A station sucks the dust out of a robot vacuum's bin through a port in the bin's rear wall. This part surrounds the port and carries its flap. Depths run rearward from that wall, heights from the floor.

- Port: 34 mm wide, heights 28 to 46. The ABS wall has grooves of 40.5 x 1.1 mm, 0.7 deep, at heights 23 and 56.
- Flap: 39.4 mm wide, with 2 mm trunnions that reach 21.9 mm to either side, at depth 2, height 51. It must swing outward by 60° and stop there. Its outer face lies in line with the trunnions.
- A foam ring on the robot, 46.2 mm wide outside and 40.2 inside, heights 22.1 to 54.4, has its free face at depth 6.5. It should be squeezed by 1 mm.
- The bin is lowered from above, so the part slides down past the foam.
- Airtight; 100,000 a year.

The foam's free face and its 1 mm squeeze put the collar's end at a depth of 7.5 mm. The collar is a frame of 46.4 x 36 mm with 3 mm walls, moulded in ABS so that it can be welded to the bin. Two tongues, 0.6 mm high, drop into the wall's grooves and locate it for welding. Flat faces melt only in patches under ultrasound, and such a joint can't be relied on to be airtight. An energy director therefore runs all round on the outer 1 mm of the weld face, outside the tongues and the trunnions' slots: a ridge 0.3 mm high, 0.7 mm wide at its foot and 0.1 mm at its crest. While the collar stands on it, the tongues reach 0.3 mm into their grooves; as it melts away, they sink in to 0.6 mm and the collar's end comes to its depth of 7.5 mm.

Slots 2.2 mm high, open toward the bin, hold the trunnions. The flap is put in place before the collar is welded on, and the bin's wall closes the slots, so no hinge pins are needed. The mould also opens that way, without slides.

A lip across the top stops the flap. At 60° the flap's outer face, 3.5 mm behind the axis, has come down by 3.5 / tan 60° = 2.0 mm, so the lip's edge lies at height 49.0. An opening of about 40 x 24 mm is left below it.

The lower outer edge is chamfered, so that it rides over the foam as the bin comes down. The foam's upper bar springs back 1 mm into the opening as this passes, so a square lip would catch it on the way down, and a square edge below the opening would catch it when the bin is lifted out. The opening's outer edge therefore has a chamfer of 1.2 mm at 45°, all round so that its corners don't catch either. That leaves 0.8 mm of the lip's edge to stop the flap, and flats of 1.8 mm beside the opening and 0.5 mm below it, which still sink 1 mm into the foam.

CAD program (CadQuery, mm):

```python
"""Port collar. The floor is z = 0, the bin's rear wall is y = 143, and +y is rearward."""

import math
import cadquery as cq

DRAFT = 1
BIN_BOX = (-78, 78, 25, 143)
COLLAR = (-20.2, 20.2, 24.5, 54.5)
COLLAR_END = 150.5
FLAP_AXIS = (145, 51)
FLAP_OPEN = 60
REAR = cq.Plane(origin=(0, 0, 0), xDir=(-1, 0, 0), normal=(0, 1, 0))  # sketches are (-x, z), levels are y


def rect(u0, u1, v0, v1, r=0, grow=0):
    sketch = (
        cq.Sketch()
        .push([((u0 + u1) / 2, (v0 + v1) / 2)])
        .rect(u1 - u0 + 2 * grow, v1 - v0 + 2 * grow)
        .reset()
    )
    return sketch.vertices().fillet(r + grow).reset() if r else sketch


def drafted(sketch, start, end, angle=DRAFT):
    """A sketch extruded from one level to another, narrowing by its draft as it goes."""
    return cq.Workplane(REAR).workplane(offset=start).placeSketch(sketch).extrude(end - start, taper=angle)


y, z = FLAP_AXIS
x0, x1, z0, z1 = COLLAR
wall = BIN_BOX[3]
lip = COLLAR_END - 2
stop_z = z - (lip - y) / math.tan(math.radians(FLAP_OPEN))

collar = drafted(rect(*COLLAR, r=1, grow=3), wall, COLLAR_END)

# leads it past the port's seal
lead_in = (
    cq.Workplane("YZ", origin=(x0 - 5, 0, 0))
    .polyline([(COLLAR_END - 1.6, z0 - 3.2), (COLLAR_END + 0.2, z0 - 3.2), (COLLAR_END + 0.2, z0 - 1.4)])
    .close()
    .extrude(x1 - x0 + 10)
)
collar = collar.cut(lead_in)

# tongues
for tongue_z in (z0 - 1.5, z1 + 1.5):
    collar = collar.union(drafted(rect(x0, x1, tongue_z - 0.5, tongue_z + 0.5), wall, wall - 0.6))

# the energy director, which melts away
director = drafted(rect(*COLLAR, r=1, grow=2.9), wall, wall - 0.3, 45).cut(
    drafted(rect(*COLLAR, r=1, grow=2.2 + 0.3), wall - 0.3, wall, 45)
)
collar = collar.union(director)

opening = (x0 + 0.1, x1 - 0.1, z0 + 0.1, stop_z)
collar = (
    collar.cut(drafted(rect(*COLLAR, r=1), wall, lip))
    .cut(drafted(rect(*opening, r=1), lip - 0.1, COLLAR_END, 0))
    # keeps the opening from catching the port's seal
    .cut(drafted(rect(*opening, r=1, grow=1.2), COLLAR_END, COLLAR_END - 1.3, 45))
    # the flap's trunnions turn here
    .cut(drafted(rect(x0 - 1.9, x1 + 1.9, z - 1.1, z + 1.1), wall, y + 1.1, 0))
)

result = collar
```
